- Hub for a servo motor's plain shaft. It must set at any angle, come off with a hex key and leave no marks.
- Datum: the motor's mounting face, positive toward the shaft's end. The shaft is 14 k6 and ends at 30; a centring rim on the motor reaches 2.5.
- A rubber buffer ring is bonded to the hub's front: 30.56 mm bore, 43.5 mm outside, 2.8 mm thick.
- Peak torque 11.3 Nm, reversing; speed up to 7,000 rpm.
- 10,000 a year.

A set screw would mark the shaft and a key would fix the angle, so the hub clamps by friction. It is turned from 6061-T6 bar, which is light at 7,000 rpm, then drilled and slit.

- It is 48 mm across and 15.5 mm long, starts 2.5 mm clear of the motor's rim, and has a 30.5 mm boss in front to centre the buffer.
- The bore is 14.02 mm, so it slides on by hand.
- One slit runs from the bore outward. A second, 10.5 mm from the rear face, cuts half the hub free as a jaw. The front stays a closed ring, so the buffer's seat keeps its shape.
- An M5 screw, 17 mm from the axis, closes the jaw. Its head bears in the solid half and 8.5 mm of thread engages in the jaw.
- At 6 kN and a friction of 0.15 the grip is 0.15 × 6,000 × 0.014 = 12.6 Nm, before any leverage. The margin over 11.3 Nm is thin and needs a slip test.

The model, in CadQuery:

```python
"""Clamp hub. z = 0 is its rear face, 5 mm in front of the motor's mounting face; z runs toward the shaft's end."""

import cadquery as cq

LEAD_IN = 0.5
SHAFT_D = 14
STEP_CHAMFER = 0.3
HUB_D = 48
HUB_L = 15.5
HUB_CHAMFER = 1.2
HUB_BOSS_D, HUB_BOSS_L, HUB_PLAY = 30.5, 2.8, 0.02
SLIT_W = 1
CROSS_SLIT_AT = 10.5
HUB_SCREW_R, HUB_SCREW_SEAT, HUB_SCREW_HOLE, HUB_COUNTERBORE = 17, 7, 5.5, 9


def half_section(points):
    """A section to revolve about z, from (diameter, z) points."""
    return cq.Workplane("XZ").polyline([(d / 2, z) for d, z in points]).close()


screw = cq.Workplane(cq.Plane(origin=(HUB_SCREW_R, 0, CROSS_SLIT_AT / 2), xDir=(1, 0, 0), normal=(0, 1, 0)))
bore, end, c = SHAFT_D + HUB_PLAY, HUB_L + HUB_BOSS_L, STEP_CHAMFER
hub = half_section([
    (bore, LEAD_IN), (bore + 2 * LEAD_IN, 0), (HUB_D - 2 * c, 0), (HUB_D, c), (HUB_D, HUB_L - HUB_CHAMFER),
    (HUB_D - 2 * HUB_CHAMFER, HUB_L), (HUB_BOSS_D, HUB_L), (HUB_BOSS_D, end - c), (HUB_BOSS_D - 2 * c, end), (bore, end),
]).revolve(360, (0, 0, 0), (0, 1, 0))
hub = (
    hub
    .cut(cq.Workplane(origin=(0, 0, CROSS_SLIT_AT)).box(2 * HUB_D, HUB_D, SLIT_W, centered=(True, False, False)))
    .cut(cq.Workplane().box(HUB_D, SLIT_W, CROSS_SLIT_AT + SLIT_W, centered=(False, True, False)))
    .cut(screw.circle(5 / 2).extrude(HUB_D / 2))
    .cut(screw.circle(HUB_SCREW_HOLE / 2).extrude(-HUB_SCREW_SEAT))
    .cut(screw.workplane(offset=-HUB_SCREW_SEAT).circle(HUB_COUNTERBORE / 2).extrude(-HUB_D / 2))
)

result = hub
```
